A 6.3 t swivel hook carries a lever hoist through a yoke of two opposite-handed halves; this is the front one, 6,000 a year, used in rain, hook uppermost, and oiled from outside. Measured from the bowl's centre (Y up the shank), the hook turns on a 47 mm head at y = 115 to 132 with a 1 mm chamfer, a 32 mm neck with a 2 mm fillet, and a 40 mm shank ending at y = 100. A 16 mm pin through a 12 mm plate crosses at (52, 163.5), an 11.9 mm bolt gripping 33 mm over both halves at (-52, 152.5) through a 10 x 30 chain link 34 mm wide (10.8 at the weld, next link crosswise), and 9 mm rivets gripping 20 mm at (±47, 116.5) and (0, 159.5); the head loads this half with 30.9 kN, shared equally by pin and bolt.

I drop-forge this half in 42CrMo4 with 5° of draft, then mill and drill it, and temper it to about 36 HRC. The grips set the heights above the joint face: 10 mm at the rivets and 16.5 mm at the cheeks.

The head sits on a half-ring ledge with a 33 mm bore, in a 48 mm pocket that ends at y = 133 and so leaves 1 mm of end play. All the load turns round the ledge's root, so it has a 1 mm radius, which the head's chamfer clears.

Each slot is 6.5 mm deep, half of 13. Round the bolt a milled pad rises 1 mm, which leaves 11 mm between the two halves' pads: the weld passes and the bolt's span is shorter. The bolt hole is reamed to 12 mm. A hollow beyond it makes room for the crosswise link.

With the hook uppermost the pocket would hold water, so a groove 6 mm wide and 2 mm deep drains it into the plate's slot.

The part in FreeCAD (millimetres):

```python
"""Front yoke."""

from math import cos, degrees, radians, sin, sqrt, tan
import FreeCAD as App
import Part
from FreeCAD import Vector

draft_angle = 5
shoulder_y = 100
neck_d = 32
head_d = 47
head_y = 115
head_h = 17
land_h, cheek_h, rib_h = 10, 16.5, 20  # above the joint face
yoke_top, yoke_corner_r, flank_angle, edge_r = 175, 15.5, 11.5, 2
rivet_x, rivet_y, top_rivet_y = 47, 116.5, 159.5
rivet_places = [(-rivet_x, rivet_y), (rivet_x, rivet_y), (0, top_rivet_y)]
yoke_bottom = rivet_y - yoke_corner_r
pin_x = 52
top_pin, top_pin_d, ear_blend_r = (pin_x, 163.5), 17, 14  # takes the hoist's top pin
anchor = (-pin_x, 152.5)
anchor_hole_d, anchor_chamfer = 12, 0.5  # reamed
rib_x, rib_y, rib_end_y, rib_slope = -62.5, 165.5, 155.5, 25
rib_outer_r, rib_inner_r, rib_end_r, rib_top_r, rib_root_r = 12, 5, 4, 3, 1.5
step_y, step_run, step_r = 130, 4.5, 3.5
trough_w, trough_slope, trough_r, trough_edge_r = 40, 21, 4, 2.5
boss_d, boss_end_y, boss_end_rise, boss_end_r, boss_blend_r = 63, 141, 4, 12, 3
collar_d, collar_y, collar_edge_r, collar_root_r = 56, 97.5, 1.5, 1
panel_y, panel_w, panel_l, panel_r, panel_depth = 123.5, 23, 13, 2, 0.8
mouth_d, mouth_y = 46, shoulder_y + 2.5
bore_d, bore_chamfer = neck_d + 1, 2
pocket_d, pocket_y = head_d + 1, head_y + head_h + 1
ledge_root_r = 1  # the whole load turns round this corner
drain_start, drain_end, drain_w, drain_depth = (19, 128), (38, 144), 6, 2  # lets water out of the pocket and oil in
slot_w, slot_x, slot_y, slot_corner_r, slot_root_r = 13, 28, 134, 16, 3  # takes a link of 10 x 30 load chain (EN 818-7)
pad_gap, pad_d, pad_slope = 11, 22, 45  # milled pads hold the anchor bolt close beside the link, whose weld is 10.8 at most
link_y, link_r, link_w = anchor[1] + 31, 18, 20  # room for the second link, which stands across the first
reach = 100  # sketches that are trimmed later run out this far
rivet_hole_d = 9.2


def nearest(body, *points):
    """The edge of the body that is nearest to each point."""
    return [min(body.Edges, key=lambda e: e.distToShape(Part.Vertex(*p))[0]) for p in points]


def top_edges(body):
    """The edges round the highest face of the body."""
    return max(body.Faces, key=lambda f: f.CenterOfMass.z).Edges


def rounded(*corners):
    """The closed run of edges through corners (x, y) or (x, y, radius)."""
    points = [Vector(*c[:2]) for c in corners]
    bends = []
    for i, corner in enumerate(corners):
        p = points[i]
        r = corner[2] if len(corner) == 3 else 0
        back = (points[i - 1] - p).normalize()
        ahead = (points[(i + 1) % len(points)] - p).normalize()
        inside = (back + ahead).normalize()
        half_angle = back.getAngle(ahead) / 2
        bends.append((p + back * (r / tan(half_angle)),
                      p + inside * (r / sin(half_angle) - r),
                      p + ahead * (r / tan(half_angle))))
    edges = []
    for (start, middle, end), following in zip(bends, bends[1:] + bends[:1]):
        if start != end:
            edges.append(Part.Arc(start, middle, end).toShape())
        edges.append(Part.LineSegment(end, following[0]).toShape())
    return edges


def drafted(edges, height, angle):
    """A prism on counterclockwise edges in the XY plane, with walls that lean in by the angle."""
    slants = []
    for before, edge in zip(edges[-1:] + edges[:-1], edges):
        t1 = before.tangentAt(before.LastParameter)
        t2 = edge.tangentAt(edge.FirstParameter)
        inset = height * tan(radians(angle)) / (1 + t1.dot(t2))
        foot = edge.valueAt(edge.FirstParameter)
        slants.append((foot, foot + Vector(-(t1.y + t2.y) * inset, (t1.x + t2.x) * inset, height)))

    walls = []
    for edge, (a, b), (c, d) in zip(edges, slants, slants[1:] + slants[:1]):
        if isinstance(edge.Curve, Part.Circle):
            sweep = degrees(edge.LastParameter - edge.FirstParameter)
            walls.append(Part.makeLine(a, b).revolve(edge.Curve.Center, edge.Curve.Axis, sweep))
        else:
            walls.append(Part.Face(Part.makePolygon([a, c, d, b, a])))
    ends = [Part.Face(Part.Wire([pick(wall.Edges, key=lambda e: e.CenterOfMass.z) for wall in walls]))
            for pick in (min, max)]

    skin = Part.makeCompound(walls + ends)
    skin.sewShape()
    return Part.makeSolid(skin)


def flank_x(y):
    """Half the yoke's width at y."""
    return rivet_x + yoke_corner_r / cos(radians(flank_angle)) + (y - rivet_y) * tan(radians(flank_angle))


def drafted_end(y):
    """The plane of a forged wall that faces the hook at y."""
    return App.Placement(Vector(0, y, 0), App.Rotation(Vector(1, 0, 0), -90 - draft_angle))


def yoke_body():
    """The outside of a yoke half, on its joint face."""
    ear_r = (flank_x(top_pin[1]) - pin_x) * cos(radians(flank_angle))
    ear_start = (top_pin[0] + ear_r * cos(radians(flank_angle)), top_pin[1] - ear_r * sin(radians(flank_angle)))
    pin = Vector(*top_pin)
    blend_y = yoke_top + ear_blend_r
    blend = Vector(pin_x - sqrt((ear_r + ear_blend_r) ** 2 - (blend_y - top_pin[1]) ** 2), blend_y)
    ear_end = pin + (blend - pin).normalize() * ear_r
    blend_end = Vector(blend.x, yoke_top)
    blend_middle = blend + (ear_end - blend + blend_end - blend).normalize() * ear_blend_r
    outline = rounded((blend_end.x, blend_end.y),
                      (-flank_x(yoke_top), yoke_top, rib_outer_r), (-flank_x(yoke_bottom), yoke_bottom, yoke_corner_r),
                      (flank_x(yoke_bottom), yoke_bottom, yoke_corner_r), ear_start)[:-1]
    outline += [
        Part.Arc(Vector(*ear_start), pin + Vector(0, ear_r, 0), ear_end).toShape(),
        Part.Arc(ear_end, blend_middle, blend_end).toShape(),
    ]

    collar = Part.makeCylinder(collar_d / 2, reach, Vector(0, panel_y, 0), Vector(0, -1, 0))
    beyond = Part.makeBox(2 * reach, 2 * reach, reach, Vector(-reach, -reach, -reach))
    beyond.Placement = drafted_end(collar_y)
    collar = collar.cut(beyond)
    collar = collar.makeFillet(collar_edge_r, min(collar.Faces, key=lambda f: f.CenterOfMass.y).Edges)
    collar = collar.common(Part.makeBox(4 * reach, 4 * reach, reach, Vector(-2 * reach, -2 * reach, 0)))

    x, y = (panel_w - panel_depth) / 2, (panel_l - panel_depth) / 2
    panel = drafted(rounded((-x, -y, panel_r), (x, -y, panel_r), (x, y, panel_r), (-x, y, panel_r)),
                    boss_d / 2, -3 * draft_angle)
    panel.translate(Vector(0, panel_y, boss_d / 2 - 4 * panel_depth))
    panel = panel.cut(Part.makeCylinder(boss_d / 2 - panel_depth, 2 * reach, Vector(0, 0, 0), Vector(0, 1, 0)))

    # rivet lands, stepping up to the cheeks
    profile = Part.Face(Part.Wire(rounded(
        (collar_y, -land_h), (2 * reach, -land_h), (2 * reach, cheek_h),
        (step_y + step_run, cheek_h, step_r), (step_y, land_h, step_r), (collar_y, land_h))))
    profile.Placement = App.Placement(Vector(-reach, 0, 0), App.Rotation(Vector(1, 1, 1), 120))
    half = profile.extrude(Vector(2 * reach, 0, 0))

    # rib round the anchor bolt
    left, top = 10 - reach, 2 * reach - 10
    rib = drafted(
        rounded(*[(*p, rib_end_r) for p in ((0, rib_y), (0, top), (left, top), (left, rib_end_y), (rib_x, rib_end_y))],
                (rib_x, rib_y, rib_inner_r)),
        rib_h - cheek_h, rib_slope)
    rib.translate(Vector(0, 0, cheek_h))
    half = half.fuse(rib)
    half = half.makeFillet(rib_top_r, top_edges(half))
    half = half.makeFillet(rib_root_r, nearest(half, (-pin_x, rib_y, cheek_h)))

    # middle land, which starts inside the boss
    brim = trough_w / 2 + rib_h * tan(radians(trough_slope))
    trough = Part.Face(Part.Wire(rounded(
        (-trough_w / 2, land_h, trough_r), (trough_w / 2, land_h, trough_r),
        (brim, land_h + rib_h), (-brim, land_h + rib_h))))
    trough.Placement = App.Placement(Vector(0, boss_end_y - boss_end_rise, 0), App.Rotation(Vector(1, 0, 0), 90))
    half = half.cut(trough.extrude(Vector(0, 2 * reach, 0)))

    # boss
    boss = Part.Face(Part.Wire(rounded(
        (0, collar_y), (boss_d / 2, collar_y), (boss_d / 2, boss_end_y, boss_end_r),
        (0, boss_end_y + boss_end_rise)))).revolve(Vector(0, 0, 0), Vector(0, -1, 0), 180)
    half = half.fuse(boss).removeSplitter()
    half = half.makeFillet(trough_edge_r, nearest(half, *[(side * trough_w / 2, anchor[1], rib_h) for side in (1, -1)]))
    half = half.makeFillet(boss_blend_r, nearest(half, (0, boss_end_y + boss_end_rise, land_h)))

    half = half.common(drafted(outline, boss_d / 2 + 1, draft_angle))
    half = half.makeFillet(edge_r, nearest(half, (0, yoke_top, land_h)))
    half = half.fuse(collar).removeSplitter()
    collar_root = (0, yoke_bottom + collar_d / 2 * tan(radians(draft_angle)), collar_d / 2)
    half = half.makeFillet(collar_root_r, nearest(half, collar_root))
    return half.cut(panel)


def yoke_slots():
    """The hollows in the joint face: a slot at each end, a groove across the chain slot, a pad in it, and the pocket's drain."""
    slot = drafted(rounded((slot_x, slot_y, slot_corner_r), (reach, slot_y), (reach, 2 * reach), (slot_x, 2 * reach)),
                   slot_w / 2, 2 * draft_angle)
    slot = slot.makeFillet(slot_root_r, top_edges(slot))
    chain_slot = slot.mirror(Vector(0, 0, 0), Vector(1, 0, 0))

    groove = Part.Face(Part.Wire(rounded(
        (-link_w / 2, 0), (-link_w / 4, -link_r, slot_root_r),
        (link_w / 4, -link_r, slot_root_r), (link_w / 2, 0)))).revolve(Vector(0, 0, 0), Vector(-1, 0, 0), 180)
    groove.translate(Vector(anchor[0], link_y, 0))

    pad_h = (slot_w - pad_gap) / 2
    pad = Part.makeCone(pad_d / 2, pad_d / 2 - pad_h * tan(radians(pad_slope)), pad_h,
                        Vector(*anchor, slot_w / 2), Vector(0, 0, -1))

    start, end = Vector(*drain_start), Vector(*drain_end)
    along = (end - start).normalize() * (drain_w / 2)
    aside = Vector(-along.y, along.x, 0)
    drain = drafted([
        Part.LineSegment(start - aside, end - aside).toShape(),
        Part.Arc(end - aside, end + along, end + aside).toShape(),
        Part.LineSegment(end + aside, start + aside).toShape(),
        Part.Arc(start + aside, start - along, start - aside).toShape(),
    ], drain_depth, pad_slope)
    return slot.fuse(chain_slot).fuse(groove).cut(pad).fuse(drain)


def make_front_yoke():
    # mouth, ledge and pocket for the hook's head
    hollow = Part.Face(Part.Wire(rounded(
        (0, 0), (mouth_d / 2, 0), (mouth_d / 2, mouth_y), (bore_d / 2, mouth_y), (bore_d / 2, head_y - bore_chamfer),
        (bore_d / 2 + bore_chamfer, head_y), (pocket_d / 2, head_y, ledge_root_r), (pocket_d / 2, pocket_y), (0, pocket_y),
    ))).revolve(Vector(0, 0, 0), Vector(0, 1, 0), 360)
    half = yoke_body().cut(yoke_slots()).cut(hollow)
    for places, d in ((rivet_places, rivet_hole_d), ([anchor], anchor_hole_d), ([top_pin], top_pin_d)):
        for place in places:
            half = half.cut(Part.makeCylinder(d / 2, reach, Vector(*place)))
    return half.makeChamfer(anchor_chamfer, nearest(half, (anchor[0], anchor[1] + anchor_hole_d / 2, cheek_h)))


result = make_front_yoke()
Part.show(result)
```
